Both sides of a small hydraulic teaching box need a wall: 4,000 a year. It is pressed together by hand, without glue or tools, and stands on a table.

Datum: middle of the foot line, x forward, z up, in mm. End walls 3 thick have their inner faces at x = ±47, with notches 17 high at z = 30.5 and 68. The floor, 3 thick, top at z = 15, has two tabs 17.9 wide (18.3 over nibs) at x = ±21. On one side only, a bracket 3 thick has tabs 5.4 wide (5.8 over nibs) at x = -27.75 and -5.25, z = 84.

The lid turns through 180 degrees about x = -40, z = 94.5 on flat pivots, 5.9 x 3, and lands at z = 93. Beyond 13 from that axis it is wide enough to sweep over the wall. A pivot can pull upward with 9 N.

One pattern for both sides saves a second drawing and a mix-up in the classroom; the bracket's two slots simply stay empty on one wall. It is laser-cut from 3 mm MDF, which crushes a little in a press fit instead of cracking.

The panel is 94 mm wide and 93 mm high, where the lid lands. An ear 14 mm wide rises 10 mm more to carry the hinge. Its farthest point is 9.4 mm from the axis, inside the lid's 13 mm. The hole is 7 mm, since a 5.9 x 3 mm pivot measures 6.6 mm across its corners. Beside it 3.5 mm of board remains: 9 N over 21 mm² is 0.4 MPa.

Two fingers on each upright edge fill the notches, with nibs that make them 17.3 mm high. The slots are 3.25 mm high for an easy start and close to 2.8 mm at their ends to pinch the tabs. An arch leaves two feet.

The model, in build123d:

```python
"""Side wall, drawn lying flat: x is forward, y is up from the foot line, and the thickness runs along z.
One pattern serves both sides, so the bracket slots of one wall stay empty."""

from build123d import *

SHEET = 3  # set to each batch of MDF as measured; slots and tabs follow
SIDE = 100
HEIGHT = 93
INSIDE = SIDE - 2 * SHEET
GRIP = 0.3  # over its two nibs a tab or finger is this much wider than its slot; they crush and hold without glue
TAB_PLAY = 0.1  # beside the nibs it is this much narrower, so that a hand can press it in
NIB_RADIUS = 1.5
LEAD_IN = 0.8  # chamfer that starts a tab in its slot
SLOT_PLAY = 0.25  # where the tab's tip enters, a slot is this much higher than the sheet is thick
PINCH = 0.2  # at its ends it closes to this much under the sheet, and the tab's chamfers wedge in there
FINGER = 17
FINGER_HEIGHTS = (30.5, 68)
ARCH_WIDTH, ARCH_HEIGHT, ARCH_RADIUS = 60, 6, 6
FLOOR_TOP = 15
FLOOR_TAB, FLOOR_TAB_PITCH = 18, 42
EAR_WIDTH, EAR_HEIGHT, EAR_RADIUS = 14, 10, 4
HINGE_X = (EAR_WIDTH - INSIDE) / 2
HINGE_Z = HEIGHT + SHEET / 2
HINGE_HOLE = 7
BARREL_LENGTH = 62
COLLAR_LENGTH = 5
BRACKET_TAB, BRACKET_TAB_PITCH = 5.5, 22.5
LIFT_X = -16.5
LIFT_Z = FLOOR_TOP + COLLAR_LENGTH
FLANGE_PLAY = 0.5  # between the bracket and the finger flange of the syringe under it
BRACKET_Z = LIFT_Z + BARREL_LENGTH + FLANGE_PLAY
BOTTOM = (Align.CENTER, Align.MIN)


def tab(width, length=SHEET):
    """A tab that points along +y from the origin, with a lead-in at its tip."""
    with BuildSketch() as shape:
        Rectangle(width, length, align=BOTTOM)
        chamfer(shape.vertices().group_by(Axis.Y)[-1], LEAD_IN)
    return shape.sketch


def press_tab(length):
    """A tab for a slot of that length, with a crush nib on each flank."""
    with BuildSketch() as shape:
        with Locations((0, (SHEET - LEAD_IN) / 2)), GridLocations(length + GRIP - 2 * NIB_RADIUS, 0, 2, 1):
            Circle(NIB_RADIUS)
        Rectangle(length + 2 * GRIP, SHEET - LEAD_IN, align=BOTTOM, mode=Mode.INTERSECT)
        add(tab(length - TAB_PLAY))
    return shape.sketch


def press_slot(length):
    """A slot that takes the tip of its tab with play, and tapers at both ends to pinch the tab's corners."""
    tip, high, low = length / 2 - LEAD_IN, (SHEET + SLOT_PLAY) / 2, (SHEET - PINCH) / 2
    with BuildSketch() as shape:
        Polygon((0, -high), (tip, -high), (length / 2, -low), (length / 2, low), (tip, high), (0, high), align=None)
        mirror(about=Plane.YZ)
    return shape.sketch


def wall_blank(width):
    """What all four walls start from: a panel with an arch between its feet."""
    with BuildSketch() as shape:
        Rectangle(width, HEIGHT, align=BOTTOM)
        Trapezoid(ARCH_WIDTH, ARCH_HEIGHT, 45, align=BOTTOM, mode=Mode.SUBTRACT)
        fillet([v for v in shape.vertices() if abs(v.X) < width / 2 - 1], ARCH_RADIUS)
    return shape.sketch


def floor_slots():
    with BuildSketch() as shape:
        with Locations((0, FLOOR_TOP - SHEET / 2)), GridLocations(FLOOR_TAB_PITCH, 0, 2, 1):
            add(press_slot(FLOOR_TAB))
    return shape.sketch


with BuildPart() as wall:
    with BuildSketch() as outline:
        add(wall_blank(INSIDE))
        with Locations((HINGE_X, HEIGHT)):
            Rectangle(EAR_WIDTH, EAR_HEIGHT, align=BOTTOM)
        fillet(outline.vertices().group_by(Axis.Y)[-1], EAR_RADIUS)
        for way in (1, -1):
            with Locations(*[(way * INSIDE / 2, z) for z in FINGER_HEIGHTS]):
                add(press_tab(FINGER), rotation=-90 * way)
        add(floor_slots(), mode=Mode.SUBTRACT)
        with Locations((LIFT_X, BRACKET_Z + SHEET / 2)), GridLocations(BRACKET_TAB_PITCH, 0, 2, 1):
            add(press_slot(BRACKET_TAB), mode=Mode.SUBTRACT)
        with Locations((HINGE_X, HINGE_Z)):
            Circle(HINGE_HOLE / 2, mode=Mode.SUBTRACT)
    extrude(amount=SHEET)

result = wall.part
```
